Greased, loose wires, together 7.5 mm thick, run through the middle of a robot's roll gear and twist up to 150° each way. Around them the gear's hollow input spins at up to 2,130 rpm, and they must never touch it. Measured from the gear's mounting face toward the forearm, that input has a 14 mm bore from −13.5 to +21.8 mm. Behind it a fixed plate with a 15 mm hole lies from −18 to −15 mm. The forearm is bolted on at +22 mm; it has a recess 20 mm wide and 1.5 mm deep, then a 16 mm hole through to its inner face at +29 mm. What is wanted is a shield that turns with the forearm, 120 a year.

Only the forearm can hold this shield, so it is a thin tube standing out from one end through the whole gear. I turn and bore it from acetal, which is slippery for greased wires and spares their insulation.

The tube is 13.2 mm outside, 0.4 mm clear of the spinning 14 mm bore all round. Inside it has 11.5 mm, which leaves a wall of 0.85 mm and gives the 7.5 mm bundle room to twist. It runs back to −19 mm, 1 mm past the fixed plate, so the wires meet no metal edge on the way.

At the forearm a 16.05 mm seat, 5.7 mm long, presses into the 16 mm hole and ends 0.2 mm past the inner face. A 19 mm collar, 1 mm thick, lies in the recess. It sets the depth, but it doesn't keep the liner in: all that stands in front of it is the end of the spinning input, 0.7 mm away, and a press fit in acetal slackens with time. With the collar alone, a slack liner could creep back and rub there at up to 2,130 rpm. So it has a lip behind the forearm's inner face, 16.4 mm across from +29.2 mm and tapering to 15.6 mm at +30.5 mm; the bore runs on through it. The lip snaps through the 16 mm hole, which squeezes it by 0.4 mm or 2.4%, and acetal springs back from that. A slack liner can then creep back only 0.2 mm, which leaves 0.5 mm to the spinning input.

CAD program (build123d, mm):

```python
"""Roll shaft."""

from collections import namedtuple
from build123d import *

UNDER = (Align.CENTER, Align.CENTER, Align.MAX)
LEAD_IN = 0.3
SEAT_LEAD, DRILL_POINT = 0.5, 0.3  # chamfer at the mouth of a bored seat; a drill's point, in diameters
PITCH = {3: 0.5, 4: 0.7, 5: 0.8, 6: 1, 8: 1.25, 10: 1.5}
Turned = namedtuple("Turned", "start outside inside", defaults=((),))  # steps (diameter, up to z) from z = start
ROLL_SHAFT = Turned(-19, [(13.2, 22.5), (19, 23.5), (16.05, 29.2)], [(11.5, 30.5)])  # an acetal liner for the harness, pressed in the forearm up to its collar
ROLL_LIP = [(8.2, 29.2), (7.8, 30.5)]  # (radius, z): snaps through the forearm's 16 mm hole and keeps a slack liner off the spinning input


def outline(points):
    """A polygon of corners (x, y) or (x, y, radius)."""
    turn = sum(a[0] * b[1] - a[1] * b[0] for a, b in zip(points, points[1:] + points[:1]))
    with BuildSketch(mode=Mode.PRIVATE) as sketch:
        Polygon(*[p[:2] for p in (points if turn > 0 else points[::-1])], align=None)
        for x, y, radius in (p for p in points if len(p) == 3):
            fillet(sketch.vertices().sort_by_distance((x, y, 0))[0], radius)
    return sketch.sketch


def spin(points, mode=Mode.ADD):
    """Revolves a half section (radius, z) about z."""
    return revolve(Plane.XZ * outline(points), Axis.Z, mode=mode)


def stepped(start, steps, way):
    """One side of a turned section, each outer corner with its lead-in. way: 1 outside, -1 in the bore."""
    points = []
    for k, (d, end) in enumerate(steps):
        begin, r = steps[k - 1][1] if k else start, d / 2
        first = d and (k == 0 or way * (d - (steps[k - 1][0])) > 2 * LEAD_IN)
        last = d and (k == len(steps) - 1 or way * (d - steps[k + 1][0]) > 2 * LEAD_IN)
        points += [(r - way * LEAD_IN, begin), (r, begin + LEAD_IN)] if first else [(r, begin)]
        points += [(r, end - LEAD_IN), (r - way * LEAD_IN, end)] if last else [(r, end)]
    return points


def turn(piece, lip=()):
    """A lip's corners (radius, z) follow the last outside step."""
    bore = piece.inside or [(0, piece.outside[-1][1])]
    spin(stepped(piece.start, piece.outside, 1) + [*lip] + stepped(piece.start, bore, -1)[::-1])


def drill(table):
    """Cuts a table of holes. Taps and reamers have their drilled run-out below them."""
    for holes in table:
        with Locations(*holes.places):
            if holes.kind == "cone":
                Cone(0, holes.d / 2, holes.d / 2, align=UNDER, mode=Mode.SUBTRACT)
                continue
            Cylinder(holes.d / 2, holes.depth, align=UNDER, mode=Mode.SUBTRACT)
            if holes.kind == "blind":
                with Locations((0, 0, -holes.depth)):
                    Cone(0, holes.d / 2, DRILL_POINT * holes.d, align=UNDER, mode=Mode.SUBTRACT)
            if holes.kind == "seat":
                Cone(holes.d / 2, holes.d / 2 + SEAT_LEAD, SEAT_LEAD, align=UNDER, mode=Mode.SUBTRACT)
            if holes.kind == "tap":
                Cylinder((holes.d - PITCH[holes.d]) / 2, holes.depth + 2 * PITCH[holes.d], align=UNDER, mode=Mode.SUBTRACT)
            if holes.kind == "ream":
                Cylinder((round(holes.d) - 0.2) / 2, holes.depth + 1, align=UNDER, mode=Mode.SUBTRACT)


piece = ROLL_SHAFT
holes = ()

with BuildPart() as part:
    turn(piece, ROLL_LIP)
    drill(holes)

result = part.part
```
